Two covers close the sides and back of a robot pedestal, whose front is closed by a cabinet; 600 covers are needed a year. From the cabinet's rear face and the floor, the pedestal's foot and head plates are 346 mm wide and reach 462 mm back, and both have M5 threads in their edges: on each side at 54 and 404 mm back, and at the rear 30 mm either side of the middle, all at levels 148 and 1136 mm. The deck lies at 130 mm and a lid's underside at 1163 mm; the lid's skirt hangs outside the covers, down to 1113 mm, and is held by their upper screws. The covers carry no load beyond knocks in a packing hall.

The pedestal is symmetrical, so one piece can serve both sides if it also works upside down. Its screw holes therefore lie 494 mm above and below its own middle, which stands at 642 mm, and the other half is the same piece turned over.

It is 2 mm DC01 sheet, laser-cut, with a single bend that wraps one side and half the back. The two halves meet at the rear with a 1 mm gap. The height of 1022 mm leaves 1 mm above the deck and 10 mm below the lid. Six Ø5.5 holes meet the M5 threads, four on the side and two on the back. Nothing behind the side needs air or a hand, so it has no window: one of 518 x 156 mm would save 1.2 kg, but leave open to dust and carton scraps a side that the cover should close. Powder coating covers the cut edges.

CAD program (CadQuery, mm):

```python
"""Pedestal cover."""

import cadquery as cq

SHEET, SHEET_R = 2, 2
STATION_HALF = 175
PEDESTAL_FRONT = 1106
PEDESTAL_BACK = 1570
COVER_H = 1022
COVER_SCREW_Z = 494
COVER_SCREW_Y = (1160, 1510)
CLEAR = {3: 3.4, 4: 4.5, 5: 5.5, 6: 6.6, 8: 9, 10: 11, 12: 13.5, 16: 17.5}
COVER_INSIDE = STATION_HALF - SHEET


def make_pedestal_cover():
    """One half, alike at top and bottom; the other is the same piece upside down.
    The cabinet's rear face is at y = 1106, and z = 0 is the cover's middle, 642 above the floor."""
    bend = SHEET_R + SHEET
    cover = (
        cq.Workplane("XY")
        .moveTo(STATION_HALF, PEDESTAL_FRONT + 1)
        .lineTo(STATION_HALF, PEDESTAL_BACK - bend)
        .tangentArcPoint((STATION_HALF - bend, PEDESTAL_BACK), relative=False)
        .lineTo(0.5, PEDESTAL_BACK)
        .lineTo(0.5, PEDESTAL_BACK - SHEET)
        .lineTo(STATION_HALF - bend, PEDESTAL_BACK - SHEET)
        .tangentArcPoint((COVER_INSIDE, PEDESTAL_BACK - bend), relative=False)
        .lineTo(COVER_INSIDE, PEDESTAL_FRONT + 1)
        .close()
        .extrude(COVER_H / 2, both=True)
    )
    levels = (-COVER_SCREW_Z, COVER_SCREW_Z)
    side_holes = (
        cq.Workplane("YZ", origin=(COVER_INSIDE, 0, 0))
        .pushPoints([(y, z) for z in levels for y in COVER_SCREW_Y])
        .circle(CLEAR[5] / 2)
        .extrude(SHEET)
    )
    back_holes = (
        cq.Workplane("XZ", origin=(0, PEDESTAL_BACK, 0))
        .pushPoints([(30, z) for z in levels])
        .circle(CLEAR[5] / 2)
        .extrude(SHEET)
    )
    return cover.cut(side_holes).cut(back_holes)


result = make_pedestal_cover()
```
